- Rear half of the housing of a 7 inch touchscreen that turns on a post above an instrument.
- Datum: middle of the parting plane with the front bezel; y up the screen, depth rearward.
- Bezel: 200 x 148, corner radius 4. A lip 1 thick and 1.5 high, 197 x 145 outside, enters the shell. Bosses for 2.9 mm tapping screws at x ±88, y ±62; the screws come from the rear.
- Post: 50 wide, 38 deep, under the lower edge, centred 15 mm deep. M4 threads at x ±17, a cable bore between them.
- Inside, a folded 3 mm steel plate, 100 wide, lies on the lower wall and on the back up to y 18, with M3 threads at x ±35, y 8. It takes pushes on the screen into the post.
- Display board 120 x 80, screws at x ±55, y ±35.
- Turned by hand against about 0.5 N m, 5 N at the edge.
- Seen from all sides, 0 to 40 °C. 600 a year.

The shell needs a locating step, four screw pillars and four board bosses. Injection moulding in ABS gives them all in one shot. Walls are 2.5 mm with 1.5° of draft. The steel plate takes the pushes, so the back needs no ribs.

At 34 mm deep, the shell's back comes about level with the post's rear face.

The step round the rim takes the bezel's lip with 0.1 mm of play. The corner pillars are hollow from the rear, with 1.75 mm walls, since solid 10 mm pillars would leave sink marks. A 2.5 mm web at their tips carries the screw heads, so 9.5 mm screws reach 7 mm into the bezel.

The board's bosses are 8 mm high, which keeps it 5 mm above the steel plate. They stand just outside the plate's edges.

Two 4.5 mm screw holes and a 12 mm cable hole in the lower wall lie across the mould's opening direction. I drill them afterwards, which saves a slide.

The model, in FreeCAD:

```python
"""Screen shell. z points forward, out of the screen's face, so depths are negative."""

import math

import FreeCAD as App
import Part
from FreeCAD import Vector

SCREEN_W = 200
SCREEN_H = 148
SCREEN_T = 44
BEZEL_T = 10
SCREEN_R = 4
WALL = 2.5
DRAFT = 1.5
LIP = 1
LIP_H = 1.5
LIP_PLAY = 0.1
COVE, STEP_R = 0.5, 0.4  # inside radii of walls and of steps
SHELL_BOSSES = (176, 124)
DISPLAY_BOARD = (120, 80)
DISPLAY_BOSS_H = 8
SHELL_FLOOR = WALL + BEZEL_T - SCREEN_T
SPINE_SCREWS = [(s * 35, 8) for s in (1, -1)]
NECK_SEAT = 25
NECK_SCREW_X = 17
NECK_HOLE = 12
BOARD_EDGE = 5
Y = Vector(0, 1, 0)
Z = Vector(0, 0, 1)
NZ = Vector(0, 0, -1)
SIDES = (1, -1)
CLEAR = {3: 3.4, 4: 4.5, 5: 5.5, 6: 6.6, 8: 9, 10: 11, 12: 13.5}


def corners(w, h, z=0):
    return [Vector(a * w / 2, b * h / 2, z) for a in SIDES for b in SIDES]


def board_holes(size, z=0):
    return corners(size[0] - 2 * BOARD_EDGE, size[1] - 2 * BOARD_EDGE, z)


def oblong(w, h, r, z):
    """The outline of a centred rectangle with rounded corners."""
    x, y = w / 2 - r, h / 2 - r
    arcs = [
        Part.makeCircle(r, Vector(a * x, b * y, z), Z, start, start + 90)
        for a, b, start in ((1, 1, 0), (-1, 1, 90), (-1, -1, 180), (1, -1, 270))
    ]
    edges = []
    for arc, following in zip(arcs, arcs[1:] + arcs[:1]):
        end = arc.valueAt(arc.LastParameter)
        start = following.valueAt(following.FirstParameter)
        edges += [arc, Part.LineSegment(end, start).toShape()]
    return Part.Wire(edges)


def drill(part, d, places, way, depth):
    return part.cut([Part.makeCylinder(d / 2, depth, at, way) for at in places])


def drafted(size, z, length):
    """Extrudes up or down from z, narrowing as it goes."""
    w, h, r = size
    inset = abs(length) * math.tan(math.radians(DRAFT))
    tip = oblong(w - 2 * inset, h - 2 * inset, r - inset, z + length)
    return Part.makeLoft([oblong(w, h, r, z), tip], True, True)


def bosses(d, places, way, length):
    """Cones that narrow by half a degree to d at their tips."""
    root = d / 2 + length * math.tan(math.radians(0.5))
    return [Part.makeCone(root, d / 2, length, at, way) for at in places]


def edges_at(part, z):
    return [e for e in part.Edges if abs(e.BoundBox.ZMin - z) < 0.01 and abs(e.BoundBox.ZMax - z) < 0.01]


def roots(part, z):
    """The edges where pillars and bosses stand on a floor at that height."""
    return [e for e in edges_at(part, z) if e.isClosed()]


def lip_line(outward=0):
    """The inside of the housing's wall at the parting, or a line so far into the wall."""
    return SCREEN_W - 2 * (WALL - outward), SCREEN_H - 2 * (WALL - outward), SCREEN_R - WALL + outward


def hollow(part, size, z, depth, radius):
    """A drafted pocket with a rounded floor."""
    room = drafted(size, z, depth)
    return part.cut(room.makeFillet(radius, edges_at(room, z + depth)))


drilled = True

deep, back = SCREEN_T - BEZEL_T, SHELL_FLOOR
p = drafted((SCREEN_W, SCREEN_H, SCREEN_R), 0, -deep)
p = p.makeFillet(2, edges_at(p, -deep))
p = hollow(p, lip_line(), 0, back, COVE)
p = hollow(p, lip_line(LIP + LIP_PLAY), 0, -LIP_H - STEP_R, STEP_R)  # takes the bezel's lip
mouth = [
    e for e in edges_at(p, 0)
    if all(abs(v.X) < SCREEN_W / 2 - LIP and abs(v.Y) < SCREEN_H / 2 - LIP for v in e.Vertexes)
]
p = p.makeFillet(STEP_R, mouth)
p = p.fuse(bosses(10, corners(*SHELL_BOSSES, back), Z, -back)).removeSplitter()
p = p.cut(bosses(6.5, corners(*SHELL_BOSSES, -deep), Z, -back))
p = p.makeFillet(STEP_R, edges_at(p, -WALL))
p = drill(p, 3.2, corners(*SHELL_BOSSES), NZ, WALL)
p = p.fuse(bosses(6, board_holes(DISPLAY_BOARD, back), Z, DISPLAY_BOSS_H)).removeSplitter()
p = p.makeFillet(COVE, roots(p, back))
p = drill(p, 2.3, board_holes(DISPLAY_BOARD, back + DISPLAY_BOSS_H), NZ, DISPLAY_BOSS_H + 0.5)
p = drill(p, CLEAR[3], [Vector(*at, back) for at in SPINE_SCREWS], NZ, WALL)
if drilled:
    p = drill(p, CLEAR[4], [Vector(s * NECK_SCREW_X, -SCREEN_H / 2, BEZEL_T - NECK_SEAT) for s in SIDES], Y, 2 * WALL)
    p = drill(p, NECK_HOLE, [Vector(0, -SCREEN_H / 2, BEZEL_T - NECK_SEAT)], Y, 2 * WALL)

result = p
Part.show(result)
```
